One finger releases a drive tray by pressing this part 2.5 mm into a square tunnel, 13.4 mm on a side. The datum is the tunnel's axis at the front face of the tray's body. A post 16.0 mm behind that face stops the part at full travel. The same post seats a compression spring, 4.5 mm outside and 3.6 mm inside, which is 9 mm long at rest. A catch's tail reaches in from the right, 4 mm high, and ends in a round knob 2.5 mm across, centred 1.5 mm right of the axis and 3.75 mm behind the face; it must follow the stroke both ways and keep the part from falling out. Air has to pass along the tunnel. The part may stand up to 12 mm in front of the face, and a lever's end begins 8.1 mm right of the axis. V-0; 200,000 a year.

A round part in a square tunnel guides on four lines and leaves the corners open, about 47 mm² for air. I make it 13 mm across, which leaves 0.2 mm a side. It stands 8 mm proud, so 5.5 mm can still be felt at full press. The skirt runs 13.5 mm into the tunnel, slightly more than the diameter, which helps against tilting, and its rim meets the post after 2.5 mm.

Acetal slides well without grease. It is not V-0, so the part misses that requirement; I accept this for a piece under 2 g.

The cap is hollow, with 1.3 mm walls round a central blade; draft thins the skirt to 1.06 mm at its rim. The blade's end seats the spring, and a tongue 3 × 1.2 mm enters its bore. A notch in the blade, 2.65 mm wide, takes the knob with 0.15 mm of play, so the catch both follows the button and retains it. A slide forms the notch and the window in the skirt.

CAD program (FreeCAD, mm):

```python
"""Release button. Round push button. Its long skirt runs in the bezel's tunnel, and the catch's tail keeps it there."""

import math

import FreeCAD as App
import Part
from FreeCAD import Vector

DRAFT = 0.5
PLAY = 0.2
FACE_Y = 20.5
BUTTON_X, BUTTON_D, BUTTON_OUT, BUTTON_R = -23, 13, 8, 0.8
TRAVEL, BUTTON_WALL = 2.5, 1.3
BLADE, TONGUE = (-2.7, 2.7, 1.6), (3, 1.2, 3)  # x from, x to, thickness; width, thickness, length
CATCH_PIN = (-10.5, 15.5)
CATCH_H = 4
KNOB = (-11, TRAVEL / 2)
KNOB_R = 1.25
PLENUM_Y = 4.5
PUSH_FITTED = 9

SLOPE = math.tan(math.radians(DRAFT))
RIM = PLENUM_Y + TRAVEL - FACE_Y
Y_AXIS = Vector(0, 1, 0)


def tapered_bar(width, thickness, top, length, draft):
    """A bar down from y = top, centred on the y axis and narrowing towards its lower end."""
    x, z = width / 2, thickness / 2
    inset = length * math.tan(math.radians(draft))
    return Part.makeWedge(
        -x + inset, top - length, -z + inset, -z, -x,
        x - inset, top, z - inset, z, x,
    )


def rectangle(x, rear, front, height):
    """A rectangular wire across the x axis, from y = rear to y = front."""
    z = height / 2
    return Part.makePolygon([
        Vector(x, rear, -z),
        Vector(x, front, -z),
        Vector(x, front, z),
        Vector(x, rear, z),
        Vector(x, rear, -z),
    ])


def button_notch():
    """The way for the catch's tail: a window in the skirt, and a notch in the blade for its knob."""
    x, y = CATCH_PIN[0] + KNOB[0] - BUTTON_X, CATCH_PIN[1] + KNOB[1] - FACE_Y
    height, growth = CATCH_H + 2 * PLAY, 2 * BUTTON_D * SLOPE
    parts = []
    for start, rear, front in ((x - KNOB_R - 2 * PLAY, -KNOB_R, KNOB_R + 0.15), (BLADE[1] + PLAY, -2 * KNOB_R, KNOB_R + 1.7)):
        near = rectangle(start, y + rear, y + front, height)
        far = rectangle(start + BUTTON_D, y + rear - growth / 2, y + front + growth / 2, height + growth)
        parts.append(Part.makeLoft([near, far], True, True))
    return parts[0].fuse(parts[1])


def button_hollow():
    """The inside of the cap, round a blade whose end seats the spring."""
    floor, seat = BUTTON_OUT - BUTTON_WALL, PLENUM_Y + PUSH_FITTED - FACE_Y
    radius = BUTTON_D / 2 - BUTTON_WALL
    hollow = Part.makeCone(radius - RIM * SLOPE, radius - floor * SLOPE, floor - RIM, Vector(0, RIM, 0), Y_AXIS)
    blade = tapered_bar(BLADE[1] - BLADE[0], BLADE[2], floor, floor - seat, DRAFT)
    tongue = tapered_bar(TONGUE[0], TONGUE[1], seat, TONGUE[2], 2)
    return hollow.cut(blade).cut(tongue)


skirt = Part.makeCone(BUTTON_D / 2 + RIM * SLOPE, BUTTON_D / 2, -RIM, Vector(0, RIM, 0), Y_AXIS)
cap = Part.makeCone(BUTTON_D / 2, BUTTON_D / 2 - BUTTON_OUT * SLOPE, BUTTON_OUT, Vector(0, 0, 0), Y_AXIS)
cap = cap.makeFillet(BUTTON_R, [edge for edge in cap.Edges if edge.BoundBox.YMin > BUTTON_OUT / 2])

button = skirt.fuse(cap).cut(button_hollow()).cut(button_notch())

result = button
Part.show(result)
```
